This upright guides the lift of a plate-handling machine. The datum is its middle on the deck, x to the right, y to the rear.

A 15 mm wide profile rail, 816 mm long, stands behind it, centred, its base at y = 14 mm. The rail has 14 M4 screws at 60 mm, the lowest 9 mm up. From below come two M8 bolts at x = ±20 mm and two 5 mm dowels at (-10, -9) and (10, 9). A 10 mm axle crosses along x, 798 mm up, and carries a belt pulley whose hub begins 37 mm to the left. A stop plate sits on top, 821 mm up, on two M5 screws 24 mm apart. A sensor needs an M3 thread in the rear face at x = -24 mm, 40 mm up.

The carriage weighs 39 N, acting 202 mm to the right. Make 100 a year, for indoor use.

The load hangs to one side, so the section should be deep in x. I use 60 x 30 mm flat bar of aluminium 6061-T6, which leaves 7 mm to the pulley's hub. The moment is 39 N x 202 mm = 7.9 N m. With I = 30 x 60³ / 12 = 540,000 mm⁴, the bar bends sideways by about 0.06 mm at 780 mm.

Solid bar also gives every screw its thread without inserts. It is sawn to length. A seat 15.06 mm wide and 1 mm deep runs up the rear, so the rail is laid straight against its sides.

A column this tall magnifies any error at its foot: 0.1 mm across the 30 mm depth would be 2.7 mm at the top. The foot is therefore faced in the same set-up as the rail's seat. The two dowels bring the column back to its place after removal. The remaining holes are drilled in a jig, and the axle's hole has a lead-in on the left, where the axle enters.

The part in build123d (millimetres):

```python
"""Column."""

from build123d import *

FRAME_TOP = 111
DECK_T = 12
DECK_TOP = FRAME_TOP + DECK_T
COLUMN_X = -7
COLUMN_W = 60
COLUMN_D = 30
COLUMN_TOP = 944
COLUMN_BOLTS, COLUMN_DOWELS = [(-20, 0), (20, 0)], [(-10, -9), (10, 9)]
RAIL_W = 15
RAIL_PITCH = 60
RAIL_HOLES = 14
RAIL_GROOVE = 1
RAIL_Z = DECK_TOP + 1
RAIL_END = 8
STOP_SCREW_PITCH = 24
LIFT_MOTOR_Z = 71
LIFT_CENTRES = 850
AXLE_Z = LIFT_MOTOR_Z + LIFT_CENTRES
AXLE_D = 10
LIFT_DOG = (-31, 21)
LIFT_HOME_Z = 163
UP = (0, 0, 1)
DOWN = (0, 0, -1)
LEFT = (-1, 0, 0)
RIGHT = (1, 0, 0)
AFT = (0, 1, 0)
ON, UNDER = (Align.CENTER, Align.CENTER, Align.MIN), (Align.CENTER, Align.CENTER, Align.MAX)
PITCH = {2.5: 0.45, 3: 0.5, 4: 0.7, 5: 0.8, 6: 1, 8: 1.25, 10: 1.5}
CUT = Mode.SUBTRACT


def facing(way, points):
    """Places at the points, with z pointing the given way."""
    return [Plane(origin=p, z_dir=way).location for p in points]


def level(points, z, way=UP):
    return facing(way, [(x, y, z) for x, y in points])


def grid(dx, dy, at=(0, 0)):
    return sorted({(at[0] + i * dx / 2, at[1] + j * dy / 2) for i in (-1, 1) for j in (-1, 1)})


def block(x, y, z, mode=Mode.ADD):
    with Locations((sum(x) / 2, sum(y) / 2, sum(z) / 2)):
        Box(abs(x[1] - x[0]), abs(y[1] - y[0]), abs(z[1] - z[0]), mode=mode)


def holes(places, d, depth):
    with Locations(*places):
        Cylinder(d / 2, depth, align=UNDER, mode=CUT)


def blind(places, d, depth, drill=None):
    """A blind hole: d to the depth, then the drill's own diameter and its point."""
    drill, beyond = (drill, 0.5) if drill else (d - PITCH[d], 3 * PITCH[d])
    with BuildPart() as tool:
        with BuildSketch(Plane.XZ):
            Polygon((0, 0), (0, -depth - beyond - 0.3 * drill), (drill / 2, -depth - beyond), (drill / 2, -depth), (d / 2, -depth), (d / 2, 0), align=None)
        revolve(axis=Axis.Z)
    with Locations(*places):
        add(tool.part, mode=CUT)


def lead_in(places, d, size=0.5):
    with Locations(*places):
        Cone(d / 2, d / 2 + size, size, align=UNDER, mode=CUT)


RAIL_SCREWS_Z = [RAIL_Z + RAIL_END + RAIL_PITCH * k for k in range(RAIL_HOLES)]
STOP_SCREWS = grid(STOP_SCREW_PITCH, 0)

floor, high = COLUMN_D / 2 - RAIL_GROOVE, COLUMN_TOP - DECK_TOP
with BuildPart() as column:
    Box(COLUMN_W, COLUMN_D, high, align=ON)
    block((-RAIL_W / 2 - 0.03, RAIL_W / 2 + 0.03), (floor, COLUMN_D), (0, high), CUT)  # the rail's seat
    blind(facing(AFT, [(0, floor, z - DECK_TOP) for z in RAIL_SCREWS_Z]), 4, 9)
    blind(level(STOP_SCREWS, high), 5, 11.5)
    blind(facing(AFT, [(LIFT_DOG[0] - COLUMN_X, COLUMN_D / 2, LIFT_HOME_Z - DECK_TOP)]), 3, 8)
    blind(level(COLUMN_BOLTS, 0, DOWN), 8, 20)
    blind(level(COLUMN_DOWELS, 0, DOWN), 5.02, 10, 4.8)
    holes(facing(RIGHT, [(COLUMN_W / 2, 0, AXLE_Z - DECK_TOP)]), AXLE_D + 0.02, COLUMN_W)
    lead_in(facing(LEFT, [(-COLUMN_W / 2, 0, AXLE_Z - DECK_TOP)]), AXLE_D + 0.02)

result = column.part
```
